Please design the removable front cover of a slope mower. It shields the engine from rain and stones and lets cooling air through. In mm, x points forward, y left from the middle, z up from the ground.

- Side walls: inner faces at y ±428, with 2 mm foam squeezed to 1.5. Their edge falls from x 163, z 517 at 15.3° to the nose at x 532, which ends at z 240.
- M8 screws through each wall at x/z 207/492, 325/459, 444/427, 519/358 and 519/300.
- A cross member stands behind the nose, top at z 262.
- Headlamps: y ±290, z 327; M5 screws 70 apart, 10 mm lead socket between.
- Aerial: 12 mm stud at y 180, z 350.
- Exhaust: a 25 mm jet leaves forward at y −153, its centre between z 275 and 357.

We build 400 a year and can't pay for a press tool or mould.

Without a press tool or mould, the hood has to come from flat sheet. I use 2 mm S235, laser-cut, with the nose rolled to a 50 mm outside radius and the sides folded.

It is 853 mm wide, which leaves 1.5 mm for the squeezed foam at each wall. Flanges 28 mm deep turn down along the slope and back along the nose. The screws stand 13 mm from the outer edge, clear of the bend. The nose's flanges stop 20 mm above the cross member.

Air passes through 32 slots, each 6 mm wide, in four groups. Together they open about 300 cm². Twelve finer slits and a small eye lie between the groups.

The exhaust opening is 90 × 116 mm. It reaches from z 256 to 372, so the whole 25 mm jet clears its edges at both ends of the range.

The part in CadQuery (millimetres):

```python
"""Hood."""

import math
import cadquery as cq

SIDES = (-1, 1)
PLATE = 4  # side plates, beams and brackets
COVER = 2  # hood, lid and guards
SIDE_Y = 432  # outer face of a side plate
INNER_Y = SIDE_Y - PLATE
GASKET_GAP = 1.5
COVER_Y = INNER_Y - GASKET_GAP
FRONT_X = 532
BOX_Z = 240
HOOD_X, HOOD_Z, HOOD_SLOPE, NOSE_R = 163, 517, 15.3, 50
NOSE_Z = HOOD_Z - (FRONT_X - HOOD_X) * math.tan(math.radians(HOOD_SLOPE))
FLANGE, SCREW_EDGE = 28, 13  # the covers' screws stand 13 from the edge, clear of the bend
HOOD_SCREWS_ALONG, HOOD_SCREWS_Z = (49, 172, 295), (358, 300)
CLEAR = {3: 3.4, 4: 4.5, 5: 5.5, 6: 6.6, 8: 9, 10: 11, 12: 13.5}
MEMBER_Z = 262
SLOT_W, SLOT_PITCH, SLOTS, SLOT_MID, SLOT_FIRST, SLOT_OUTER_Y, SLOT_INNER_Y, SLOT_STEP = 6, 12.4, 8, 176, 18.5, 330, 158, 5
STAR_SLITS, STAR_W = [((13, 9), (92, 57)), ((9, 17), (70, 61)), ((9, 29), (52, 64))], 2.5
STAR_EYE = (12, 4)
LAMP_Y = 290
LAMP_Z = 327
LAMP_SCREWS = 70
EXHAUST_Y, NOSE_OPENING, NOSE_OPENING_Z = -153, (90, 116), 314
AERIAL_STUD = 12
AERIAL_Y = 180
PANEL_Z = 350


def polar(r, angle, about=(0, 0)):
    return about[0] + r * math.cos(math.radians(angle)), about[1] + r * math.sin(math.radians(angle))


def on_hood(along, below=0):
    """x and z of a place on the hood's slope."""
    return polar(below, -90 - HOOD_SLOPE, polar(along, -HOOD_SLOPE, (HOOD_X, HOOD_Z)))


HOOD_SCREWS = [on_hood(s, SCREW_EDGE) for s in HOOD_SCREWS_ALONG] + [(FRONT_X - SCREW_EDGE, z) for z in HOOD_SCREWS_Z]
SLOPE_COS, SLOPE_SIN = polar(1, HOOD_SLOPE)
HOOD_PLANE = cq.Plane((HOOD_X, 0, HOOD_Z), (SLOPE_COS, 0, -SLOPE_SIN), (SLOPE_SIN, 0, SLOPE_COS))


def side_flange(length):
    """A cover's flange on the +y side, from x = 0 along the top face z = 0, and the room that it and its two reliefs take from the cover."""
    bend = (COVER_Y - 2 * COVER, -2 * COVER)
    flange = (
        cq.Workplane("YZ")
        .moveTo(COVER_Y, -FLANGE)
        .lineTo(COVER_Y, -2 * COVER)
        .threePointArc(polar(2 * COVER, 45, bend), (COVER_Y - 2 * COVER, 0))
        .lineTo(COVER_Y - 2 * COVER, -COVER)
        .threePointArc(polar(COVER, 45, bend), (COVER_Y - COVER, -2 * COVER))
        .lineTo(COVER_Y - COVER, -FLANGE)
        .close()
        .extrude(length)
    )
    reliefs = (
        cq.Workplane("XY")
        .pushPoints([(-COVER / 2, COVER_Y), (length + COVER / 2, COVER_Y)])
        .slot2D(5 * COVER + 1, COVER, 90)
        .extrude(-COVER)
    )
    room = (
        cq.Workplane("XY", origin=(length / 2, COVER_Y - COVER, 0))
        .rect(length, 2 * COVER)
        .extrude(-COVER)
        .union(reliefs)
    )
    return flange, room


nose = NOSE_R * math.tan(math.radians(45 - HOOD_SLOPE / 2))
slope = math.dist((HOOD_X, HOOD_Z), (FRONT_X, NOSE_Z)) - nose
front_from, front_to = NOSE_Z - nose - 6, MEMBER_Z + 20

hood = (
    cq.Workplane("XZ", origin=(0, COVER_Y, 0))
    .moveTo(FRONT_X, BOX_Z)
    .lineTo(FRONT_X, NOSE_Z - nose)
    .tangentArcPoint(on_hood(slope), relative=False)
    .lineTo(HOOD_X, HOOD_Z)
    .lineTo(*on_hood(0, COVER))
    .lineTo(*on_hood(slope, COVER))
    .tangentArcPoint((FRONT_X - COVER, NOSE_Z - nose), relative=False)
    .lineTo(FRONT_X - COVER, BOX_Z)
    .close()
    .extrude(2 * COVER_Y)
)

front_plane = cq.Plane((FRONT_X, 0, front_from), (0, 0, -1), (1, 0, 0))
for plane, length in ((HOOD_PLANE, slope - 6), (front_plane, front_from - front_to)):
    flange, room = (
        cq.Workplane(obj=shape.val().moved(cq.Location(plane))).mirror("XZ", union=True)
        for shape in side_flange(length)
    )
    hood = hood.cut(room).union(flange)

openings = cq.Workplane(HOOD_PLANE).center(SLOT_MID, 0).slot2D(*STAR_EYE)
for k in range(SLOTS):  # four groups of cooling slots
    inner = SLOT_INNER_Y + k * SLOT_STEP
    x, y = SLOT_FIRST + k * SLOT_PITCH, (SLOT_OUTER_Y + inner) / 2
    openings = openings.pushPoints([(i * x, j * y) for i in SIDES for j in SIDES]).rect(SLOT_W, SLOT_OUTER_Y - inner)
for start, end in STAR_SLITS:  # fine slits between them
    x, y = (start[0] + end[0]) / 2, (start[1] + end[1]) / 2
    angle = math.degrees(math.atan2(end[1] - start[1], end[0] - start[0]))
    for i in SIDES:
        for j in SIDES:
            openings = openings.pushPoints([(i * x, j * y)]).slot2D(math.dist(start, end) + STAR_W, STAR_W, i * j * angle)
hood = hood.cut(openings.extrude(-COVER))

screws = (
    cq.Workplane("XZ", origin=(0, COVER_Y, 0))
    .pushPoints(HOOD_SCREWS)
    .circle(CLEAR[8] / 2)
    .extrude(2 * COVER_Y)
)
hood = hood.cut(screws)

front_holes = (
    cq.Workplane("YZ", origin=(FRONT_X, 0, 0))
    .pushPoints([(j * LAMP_Y, LAMP_Z) for j in SIDES])
    .circle(6)
    .pushPoints([(j * LAMP_Y + i * LAMP_SCREWS / 2, LAMP_Z) for j in SIDES for i in SIDES])
    .circle(CLEAR[5] / 2)
    .pushPoints([(AERIAL_Y, PANEL_Z)])
    .circle(AERIAL_STUD / 2 + 0.25)
    .extrude(-COVER)
)
# the exhaust's way out
nose_opening = (
    cq.Workplane("YZ", origin=(FRONT_X, EXHAUST_Y, NOSE_OPENING_Z))
    .rect(*NOSE_OPENING)
    .extrude(-COVER)
    .edges("|X")
    .fillet(12)
)
hood = hood.cut(front_holes).cut(nose_opening)

result = hood
```
